A film slitter leads its web over free-running rollers. This part is the roller's shell, which the film itself has to turn.

- Web: up to 1300 mm wide, 400 m/min, tension up to 200 N, wrapped by as much as half a turn (400 N on the roller).
- Sag under that load: 0.3 mm at most.
- Each end takes a bearing plug 50 mm long, flush with the end. The plug measures 80.09 mm over its innermost 20 mm and 79.95 mm over the rest.
- The bearings' middles lie 10.5 mm inside the shell's ends.
- Clear width between the roller's supports: 1400 mm.
- Low inertia; a surface that film does not wear.
- Dry indoor air.
- 280 a year.

The film drives this roller, so it should be light. I take drawn 6061-T6 tube, 78 mm inside and turned to 89 mm outside: 5.2 kg, where steel would weigh 15.

The face is 1360 mm long. That leaves 30 mm beyond each edge of the film and 20 mm to each support.

Between bearings 1339 mm apart, 400 N bends it by 5 × 400 × 1339³ / (384 × 70,000 × 1.26 × 10⁶) = 0.14 mm, half of what is allowed.

Only the ends are bored, to 80 mm and 50 mm deep. This gives the plugs a true seat and a shoulder to stop against, and the long middle stays as drawn. The plug's 0.09 mm interference grips a wall 4.5 mm thick.

The outside is skimmed true and the shell balanced, as it turns at 1431 rpm. Hard anodising resists wear. A 1 mm chamfer takes the edge off each end.

The part in build123d (millimetres):

```python
"""Idler tube."""

from functools import cache
from build123d import *

SIDES = (-1, 1)
IDLER_D, IDLER_FACE = 89, 1360
TUBE_BORE, TUBE_SEAT = 78, 80  # roller tubes as drawn, and bored at their ends
PLUG_L = 50
CUT = Mode.SUBTRACT


def face_plane(axis, span):
    return {"x": Plane.YZ.offset(min(span)), "y": Plane.XZ.offset(-max(span)), "z": Plane.XY.offset(min(span))}[axis]


def rods(axis, places, d, span, mode=Mode.ADD):
    with Locations(*[face_plane(axis, span).location * Pos(*place) for place in places]):
        Cylinder(d / 2, abs(span[1] - span[0]), align=(Align.CENTER, Align.CENTER, Align.MIN), mode=mode)


def bore(d, span, axis="z"):
    rods(axis, [(0, 0)], d, span, CUT)


def turned(profile, mode=Mode.ADD):
    """A closed profile of (diameter, z), revolved about z."""
    with BuildSketch(Plane.XZ) as section:
        Polygon(*[(d / 2, z) for d, z in profile], align=None)
    revolve(section.sketch, Axis.Z, mode=mode)


def stepped(start, *steps, inside=0, lead=1):
    """A shaft along z from start, by steps (diameter, up to z), with both ends chamfered."""
    profile, z = [], start
    for d, end in steps:
        profile, z = [*profile, (d, z), (d, end)], end
    first, last = steps[0][0], steps[-1][0]
    turned([(inside, start), (first - 2 * lead, start), (first, start + lead), *profile[1:-1], (last, z - lead), (last - 2 * lead, z), (inside, z)])


def end_seats(face, depth):
    for s in SIDES:
        bore(TUBE_SEAT, (s * (face / 2 - depth), s * face / 2))


@cache
def make_idler_tube():
    with BuildPart() as shell:
        stepped(-IDLER_FACE / 2, (IDLER_D, IDLER_FACE / 2), inside=TUBE_BORE)
        end_seats(IDLER_FACE, PLUG_L)
    return shell.part


result = make_idler_tube()
```
